- Hangs two parallel tubes from the middle of a drone's front crossbar. They hold a head that presses on a wall.
- Datum: the crossbar's axis at its middle.
- Crossbar: carbon tube, 25 mm outside, 1 mm wall, pushed through from one side. Cross holes of 3.4 mm, 62 mm each way from the middle.
- Hanging tubes: the same section, square to the crossbar, 52 mm each way. Their tops end 15 mm below the datum, with 3.4 mm cross holes 46 mm below it.
- All cross holes are square to the plane of the tubes.
- Each hanging tube pulls down with about 200 N.
- Dusty outdoor work; 10 pieces a year.

One body holds both hanging tubes, so they stay parallel and 104 mm apart without a jig. It is sintered in PA12, which needs no tool for ten pieces.

The body is an octagon, 37 mm across its flats and 164 mm long, around a 25.3 mm bore. That leaves 5.8 mm of nylon at the flats and reaches past the bolts at 62 mm. The two sockets below are 45 mm deep. They taper from 36 to 34 mm outside.

An M3 bolt crosses each tube joint. The pull of 200 N bears on 2.6 mm of nylon at each side: 200 / (2 x 2.6 x 3) = 13 MPa. Each socket's floor keeps 2.35 mm of nylon over the crossbar's bore, so the hanging tubes can't rub the bar. Lead-ins at the mouths help the tubes enter.

CAD program (FreeCAD, mm):

```python
"""Double tee."""

import math
import FreeCAD as App
import Part
from FreeCAD import Vector

ARM_D = 25
SOCKET_PLAY = 0.3
CROSS_BOLT = {25: 35, 22: 30, 20: 30, 16: 25}  # length of the M3 bolt across a socket, by tube
CLEAR = {2: 2.4, 3: 3.4, 4: 4.5, 5: 5.5}
BAR_STOP = 14
TEE_HALF, TEE_BOLT_X, TEE_SOCKET, TEE_BOLT_Z = 82, 62, 60, 46
DROP_X = 52
SIDES = (1, -1)
DOWN = Vector(0, 0, -1)


def sin(angle):
    return math.sin(math.radians(angle))


def cos(angle):
    return math.cos(math.radians(angle))


def circle_of(pcd, count, start=0):
    return [(pcd / 2 * cos(start + 360 * k / count), pcd / 2 * sin(start + 360 * k / count)) for k in range(count)]


def prism(points, direction):
    return Part.Face(Part.makePolygon(points + points[:1])).extrude(direction)


def hexagon(flats):
    return circle_of(flats / cos(30), 6)


def socket(tube, z0, z1, origin, way, through=False):
    """A tube's seat from its floor at z0 to its mouth at z1, with a lead-in."""
    r = (tube + SOCKET_PLAY) / 2
    start = z0 + 0.8 if through else z0
    bore = Part.makeCylinder(r, z1 - 0.8 - start, origin + way * start, way)
    lead_ins = [Part.makeCone(r, r + 1.8, 1.8, origin + way * (z1 - 0.8), way)]
    if through:
        lead_ins.append(Part.makeCone(r + 1.8, r, 1.8, origin + way * (z0 - 1), way))
    return bore.multiFuse(lead_ins)


def bolt_seat(tube):
    return (CROSS_BOLT[tube] - 4.5) / 2


def cross_hole(tube, x, z, deep=8):
    """Hole, head recess and nut pocket of an M3 bolt across a socket; the head lies toward -y."""
    seat = bolt_seat(tube)
    end = seat + deep
    along_y = Vector(0, 1, 0)
    hole = Part.makeCylinder(CLEAR[3] / 2, 2 * end, Vector(x, -end, z), along_y)
    head = Part.makeCylinder(6.6 / 2, deep, Vector(x, -end, z), along_y)
    nut = prism([Vector(x + u, seat, z + v) for u, v in hexagon(5.8)], Vector(0, deep, 0))
    return hole.multiFuse([head, nut])


def tee_bolts():
    return [(s * x, z) for x, z in ((TEE_BOLT_X, 0), (DROP_X, -TEE_BOLT_Z)) for s in SIDES]


tee = prism([Vector(-TEE_HALF, y, z) for y, z in circle_of(40, 8, 22.5)], Vector(2 * TEE_HALF, 0, 0))
tee = tee.makeFillet(6, [e for e in tee.Edges if abs(e.CenterOfMass.x) < 0.001])
tee = tee.makeChamfer(1.5, [e for e in tee.Edges if abs(abs(e.CenterOfMass.x) - TEE_HALF) < 0.001])

drops = []
for s in SIDES:
    drop = Part.makeCone(18, 17, TEE_SOCKET, Vector(s * DROP_X, 0, 0), DOWN)
    drops.append(drop.makeFillet(2, [e for e in drop.Edges if abs(e.CenterOfMass.z + TEE_SOCKET) < 0.001]))
tee = tee.multiFuse(drops).removeSplitter()

tee = tee.cut(socket(ARM_D, -TEE_HALF, TEE_HALF, Vector(0, 0, 0), Vector(1, 0, 0), through=True))
for s in SIDES:
    tee = tee.cut(socket(ARM_D, BAR_STOP + 1, TEE_SOCKET, Vector(s * DROP_X, 0, 0), DOWN))
for x, z in tee_bolts():
    tee = tee.cut(cross_hole(ARM_D, x, z))

result = tee.removeSplitter()
Part.show(result)
```
